People open the top lid of a floor-cleaning robot with one hand, often in a wet glove. They need a recess in the lid's front to put four fingers into and lift. It is a separate part, set into an opening in the moulded lid, and it must close the lid's inside against splashes.

Datum: the opening's centre, on the lid's outer face. The opening is 106 mm wide and 50 mm high, with corner radii of 10 mm above and 22 mm below, and widens outward by 1 degree a side. The lid's wall is 3 mm thick and slopes about 16 degrees, its foot further forward. It is also bowed: at the opening's two ends it lies 6 mm further back than in the middle. Inside the lid, its liner passes under the recess, 30 mm below the datum at the nearest; the other parts begin 65 mm behind the face.

Lifting takes about 50 N, upward on the recess's roof. The face is in full view. We need 2,000 a year.

Moulded as part of the lid, this recess would lie across the way the lid leaves its mould. As a piece of its own it is a plain cup that draws straight out, so it is injection moulded in ABS and glued into the opening.

The cup fills the opening less 0.3 mm all round for the fit. With 2 mm walls about 101 × 45 mm stay free inside, enough for four gloved fingers. It is about 46.5 mm deep at mid-height, so the fingers reach well under its roof, and its back stays well short of the parts behind. Its underside clears the liner by 6 mm. The 50 N spread over a roof some 100 mm wide, with side walls close by, so 2 mm is enough.

The sides have 1 degree of draft. The last 8 mm of depth are drawn in by 4.7 mm all round. The front follows the lid's slope and bow, and stands 1.5 mm proud. The gate is on the back, where its mark is hidden.

A lip round the front, 1.5 mm thick and lapping 2 mm over the lid's face, holds the cup at that depth. Cup and opening taper alike, so without a lip a gap of 0.1 mm would let it slide 0.1 / tan 1° = 5.7 mm too deep, and a cup moulded 0.2 mm a side too large would stick out as far. With 0.3 mm of play even that cup keeps 0.1 mm all round, and its lip comes down on the face. Glue all round behind the lip closes the gap against splashes. The mouth's edge is rounded to 1 mm, as the fingers pull on it at the roof, where a sharp edge would press into them.

The model, in build123d:

```python
"""Lid grip. The origin is the middle of the lid's top face: z points up, square to that face, -y to the front and +x to the left. The brief's datum lies at (0, -252, -55)."""

import functools
import math
from collections import namedtuple
from build123d import *

LID = [(0, 188, 220, 217), (-13, 208, 238, 230), (-118, 225, 268, 238)]  # height, half width, front, rear
LID_Y, LID_FULLNESS = -2, 2.1
GRIP, GRIP_CORNERS, GRIP_Z, GRIP_DEEP, GRIP_STEP = (106, 50), (10, 22), -55, 46, (5, 8)  # the pocket is a moulding of its own
GRIP_PLAY, GRIP_LIP, GRIP_EDGE = 0.3, (2, 1.5), 1  # gap all round in the opening; the lip's lap over the lid's face, and its thickness; radius of the mouth's edge
X = Vector(1, 0, 0)
Y = Vector(0, 1, 0)
STEPS = 16  # points on half an outline
Cover = namedtuple("Cover", "outer room keep windows", defaults=(None, ()))


def oval(z, half, front, rear, fullness=(2, 2), lean=0.0, y=0.0):
    """Points round an outline in plan, from the left side over the rear. z is one height, or those at side, corner and end."""
    side, corner, end = z if isinstance(z, tuple) else (z, z, z)
    points = []
    for k in range(2 * STEPS):
        t = math.pi * k / STEPS
        c, s = math.cos(t), math.sin(t)
        length, n = (rear, fullness[1]) if s > 0 else (front, fullness[0])
        r = (abs(c) ** n + abs(s) ** n) ** (-1 / n)
        high = (side + end) / 4 + corner / 2 + (side - end) / 2 * math.cos(2 * t) + ((side + end) / 4 - corner / 2) * math.cos(4 * t)
        points.append(Vector(half * c * r * (1 - lean * abs(s * r)), y + length * s * r, high))
    return points


def ring(points):
    """A closed outline of two smooth halves."""
    half = len(points) // 2
    return Wire([Edge.make_spline(p, parameters=list(range(half + 1))) for p in (points[: half + 1], points[half:] + points[:1])])


def inset(rings, wall):
    """Outlines, listed from the foot upward, of the face that lies a wall inside them; the ends stay in their planes."""
    moved = []
    for i, points in enumerate(rings):
        row = []
        for k, p in enumerate(points):
            along = points[(k + 1) % len(points)] - points[k - 1]
            normals = [along.cross(rings[j + 1][k] - rings[j][k]).normalized() for j in (i - 1, i) if 0 <= j < len(rings) - 1]
            if len(normals) == 1:
                flat = (points[1] - points[0]).cross(points[len(points) // 3] - points[0])
                out = along.cross(flat).normalized()
                row.append(p - out * (wall / out.dot(normals[0])))
            else:
                row.append(p - (normals[0] + normals[1]) * (wall / (1 + normals[0].dot(normals[1]))))
        moved.append(row)
    return moved


def lofted(rings):
    """A solid through outlines, with a crease at each."""
    return Solid.make_loft([ring(r) for r in rings], True)


def rounded(width, height, radius, z=0.0, at=(0, 0), narrower=0.0):
    """A rectangle with round corners at height z; its foot may be narrower, and have a radius of its own."""
    face = Face(Wire.make_polygon([(s * (width - narrower * (t < 0)) / 2, t * height / 2) for s, t in ((-1, -1), (1, -1), (1, 1), (-1, 1))]))
    top, foot = radius if isinstance(radius, tuple) else (radius, radius)
    face = face.fillet_2d(top, face.vertices().group_by(Axis.Y)[-1])
    return face.fillet_2d(foot, face.vertices().group_by(Axis.Y)[0]).outer_wire().moved(Location((*at, z)))


def pocket(plane, size, radius, heights, flare, grow=0.0, narrower=0.0):
    """A body of round-cornered section between two heights over a plane: of that size at 0, it flares upward."""
    more = [grow + h * math.tan(math.radians(flare)) for h in heights]
    radii = radius if isinstance(radius, tuple) else (radius, radius)
    sections = [rounded(size[0] + 2 * m, size[1] + 2 * m, tuple(max(r + m, 0.8) for r in radii), h, narrower=narrower) for h, m in zip(heights, more)]
    return Plane(plane.location if isinstance(plane, Plane) else plane) * Solid.make_loft(sections, True)


@functools.cache
def lid_body(wall):
    rings = [oval(h, half, front, rear, (LID_FULLNESS,) * 2, y=LID_Y) for h, half, front, rear in LID[::-1]]
    if wall:
        rings = inset(rings, wall)
        rings[-1] = [p + (q - p) * (wall / (p.Z - q.Z)) for p, q in zip(rings[-1], rings[-2])]
    return lofted(rings)


GRIP_PLANE = Plane((0, LID_Y - LID[1][2] - 11, GRIP_Z), x_dir=X, z_dir=-Y)


@functools.cache
def lid_grip():
    """The pocket by which the lid is lifted; it is set into the lid's front."""
    def body(less):
        step, floor = GRIP_STEP[1] - GRIP_DEEP + less, less - GRIP_DEEP
        return pocket(GRIP_PLANE, GRIP, GRIP_CORNERS, (step, 30 + less), 1, -GRIP_PLAY - less) + pocket(GRIP_PLANE, GRIP, GRIP_CORNERS, (floor, step + 1), 1, -GRIP_STEP[0] - less)
    lip = pocket(GRIP_PLANE, GRIP, GRIP_CORNERS, (-20, 20), 1, GRIP_LIP[0]) - lid_body(0)  # it lies on the lid's face, and so sets the pocket's depth
    return Cover(body(0) + lip, body(2), lid_body(-GRIP_LIP[1]))


cover = lid_grip()

with BuildPart() as part:
    add(cover.outer)
    add(cover.room, mode=Mode.SUBTRACT)
    if cover.keep:
        add(cover.keep, mode=Mode.INTERSECT)
    for window in cover.windows:
        add(window, mode=Mode.SUBTRACT)
    front = part.faces().filter_by(lambda face: len(face.inner_wires()) > 0).sort_by(Axis.Y)[0]  # the lip's face, round the mouth
    fillet(front.inner_wires()[0].edges(), GRIP_EDGE)  # the fingers pull on its upper edge

result = part.part
```
